Beside a toy carousel a small boarding platform stands out from the portal, lower than the portal's top. One member has to reach from the portal to the platform.
- Datum: the portal's corner, x toward its middle, y up; all joints run front to back.
- Portal pins, 5.0 mm with 6.0 mm collars: at (18, 0) and (0, −9).
- Platform pins of the same kind: at (−27, −27) and (−54, −27).
- A cross axle, 4.9 mm over its tips with 1.8 mm webs, is held at (−63, −27) with its webs along x and y. It must slide in by hand.
- The member lies in a 9 mm layer between other beams. Another beam's end stands at x = 31.6. One more beam crosses the layer from front to back, and fills x = 4.5 to 13.5 and y = −13.5 to −4.5.
- Seats pass over, so nothing may rise above y = 5.
- Load: 5 N down at the axle; more tips the whole toy.
- 50,000 a year, for indoor use.

All joints but one lie in two level rows 27 mm apart, so the beam follows them: a short run along the portal with one hole below its corner, a 45° run down, and a level run along the platform. The outline is 8.9 mm wide and fills the 9 mm layer.

All twelve pin holes and the cross hole point the same way. It can be injection moulded in ABS without slides. The 45° run doesn't fit the 9 mm pitch, so its holes are 9.5 mm apart.

At the hole nearest the corner, 5 N × 56 mm = 280 N mm acts on about 90 mm³, or 3 MPa. Strength is ample, so pockets 3.6 mm deep from both faces core the beam between holes and leave a 1.8 mm web.

The axle hole clears the cross slightly. Two small pads pinch its tips by 0.05 mm, and a window beside the hole lets that wall spring. Without it the thick beam would hardly give.

The model, in CadQuery:

```python
"""Cranked beam."""

from math import atan2, degrees, dist, radians, tan
import cadquery as cq

PITCH = 9
HALF = PITCH / 2
LINK_WIDTH = 8.9
DRAFT = 0.6  # degrees
HOLE = 5.1
SINK, SINK_DEPTH = 6.2, 1.1  # counterbore for a pin's collar or barbs
EAR_REACH, EAR_SHORT, EAR_WIDTH = 3.8, 3.35, 2  # an ear toward the beam's end is short
AXLE, AXLE_WEB = 4.9, 1.8  # cross axle: over the tips, and one web
AXLE_PLAY = 0.06
PAD_RAMP = 0.6
BEAM_PAD = 0.6
BEAM_GRIP = 0.05
LEAD_IN = 0.4
PIN = 5
CORING = [(-2, 3.3), (2, 3.3), (0.8, 2.1), (-0.8, 2.1)]  # coring of the round-ended beams, between two holes
CORING_DEPTH = 3.6
RELIEF = [(1.9, 3.3), (3.5, 0.8), (3.5, -0.8), (1.9, -3.3), (6.5, -3.3), (4.7, -0.8), (4.7, 0.8), (6.5, 3.3)]  # beside a cross hole, whose wall it frees
SLOPE = tan(radians(DRAFT))


def level(z):
    return cq.Workplane("XY", origin=(0, 0, z))


def pin_hole(back=EAR_REACH, ahead=EAR_REACH):
    """The room of one pin hole along z, drafted from its waist, with a counterbore and two ears along x at each face."""
    ears = cq.Sketch().rect(back + ahead, EAR_WIDTH).vertices().fillet(0.5)
    return (
        level(-HALF)
        .circle(HOLE / 2 + HALF * SLOPE)
        .extrude(HALF, taper=DRAFT)
        .union(level(-HALF).circle(SINK / 2).extrude(SINK_DEPTH, taper=1))
        .union(level(-HALF).center((ahead - back) / 2, 0).placeSketch(ears).extrude(SINK_DEPTH, taper=1))
        .mirror("XY", union=True)
    )


def tapered_cross(less, change, length):
    """A cross from z = 0 up that grows by so much over its length."""
    tips = (AXLE - less) / 2
    long, web = 2 * AXLE, AXLE_WEB - less
    along_x, along_y = (
        cq.Workplane("XY").rect(x, y).workplane(offset=length).rect(x + change, y + change).loft()
        for x, y in ((long, web), (web, long))
    )
    cone = cq.Solid.makeCone(tips, tips + change / 2, length)
    return along_x.union(along_y).intersect(cq.Workplane(obj=cone))


def mouth(z, way):
    """The lead-in of a cross hole that opens at z, up (1) or down (-1)."""
    cone = cq.Solid.makeCone(AXLE_WEB + 0.2, AXLE_WEB - LEAD_IN, LEAD_IN + 0.2, cq.Vector(0, 0, z), cq.Vector(0, 0, -way))
    return cq.Workplane(obj=cone)


def pads(z, land, grip):
    """Two ramped pads at that height, which pinch the axle's tips on x."""
    face, back, reach = (AXLE - grip) / 2, AXLE / 2 + 0.15, land / 2 + PAD_RAMP
    return (
        cq.Workplane("XZ")
        .polyline([(face, z - land / 2), (back, z - reach), (back, z + reach), (face, z + land / 2)])
        .close()
        .extrude(AXLE_WEB, both=True)
        .mirror("YZ", union=True)
    )


def beam_cross_hole():
    """The room of a cross hole through a beam, drafted from its waist, where two pads pinch the axle."""
    return (
        tapered_cross(-AXLE_PLAY, PITCH * SLOPE, HALF)
        .union(mouth(HALF, 1))
        .mirror("XY", union=True)
        .cut(pads(0, BEAM_PAD, BEAM_GRIP))
    )


def relief():
    """The window that frees a cross hole's wall on +x."""
    return level(-HALF).polyline(RELIEF).close().extrude(HALF, taper=DRAFT).mirror("XY", union=True)


CRANK_RUNS = [((3, 0), (0, 0)), ((0, 0), (0, -1)), ((-7, -3), (-3, -3)), ((-3, -3), (0, 0))]


def link_outline(runs, width=LINK_WIDTH):
    outline = cq.Sketch()
    for a, b in runs:
        middle = ((a[0] + b[0]) * HALF, (a[1] + b[1]) * HALF)
        angle = degrees(atan2(b[1] - a[1], b[0] - a[0]))
        outline = outline.push([middle]).slot(dist(a, b) * PITCH, width, angle).reset()
    return outline.clean()


def coring(side):
    pocket = level(-HALF).polyline(CORING[::-1]).close().extrude(CORING_DEPTH, taper=DRAFT)
    return pocket.mirror("XY") if side > 0 else pocket


def spot_at(x, y, angle=0):
    return cq.Location((x, y, 0), (0, 0, angle))


def position(place):
    return place.toTuple()[0]


runs = CRANK_RUNS
axle_at = (-7, -3)

holes, between = {}, []
for a, b in runs:
    steps, angle = round(dist(a, b)), degrees(atan2(b[1] - a[1], b[0] - a[0]))
    spots = [tuple(p + (q - p) * k / steps for p, q in zip(a, b)) for k in range(steps + 1)]
    for spot in spots:
        holes.setdefault(spot, spot_at(spot[0] * PITCH, spot[1] * PITCH, angle))
    for p, q in zip(spots, spots[1:]):
        if axle_at not in (p, q):
            between += [spot_at((p[0] + q[0]) * HALF, (p[1] + q[1]) * HALF, angle + turn) for turn in (0, 180)]

rooms, taken = [], [position(place) for place in holes.values()]
for place in between:
    middle = position(place * spot_at(0, 2.7))
    if all(dist(middle, other) > PIN for other in taken):
        taken.append(middle)
        rooms += [coring(side).val().moved(place) for side in (-1, 1)]
for spot, place in holes.items():
    if spot != axle_at:
        neighbours = [
            any(dist(position(place * spot_at(side * PITCH, 0)), position(other)) < 1 for at, other in holes.items() if at != axle_at)
            for side in (-1, 1)
        ]
        back, ahead = (EAR_REACH if there else EAR_SHORT for there in neighbours)
        rooms.append(pin_hole(back, ahead).val().moved(place))

axle = holes[axle_at]
rooms += [room.val().moved(axle) for room in (beam_cross_hole(), relief())]

# nose
for angle in (145, 215):
    place = axle * spot_at(0, 0, angle) * cq.Location((HALF + 0.4, 0, -HALF))
    rooms.append(cq.Solid.makeCone(1.1, 1.3, PITCH).moved(place))

beam = level(-HALF).placeSketch(link_outline(runs)).extrude(PITCH, taper=DRAFT)
for room in rooms:
    beam = beam.cut(cq.Workplane(obj=room))

result = beam
```
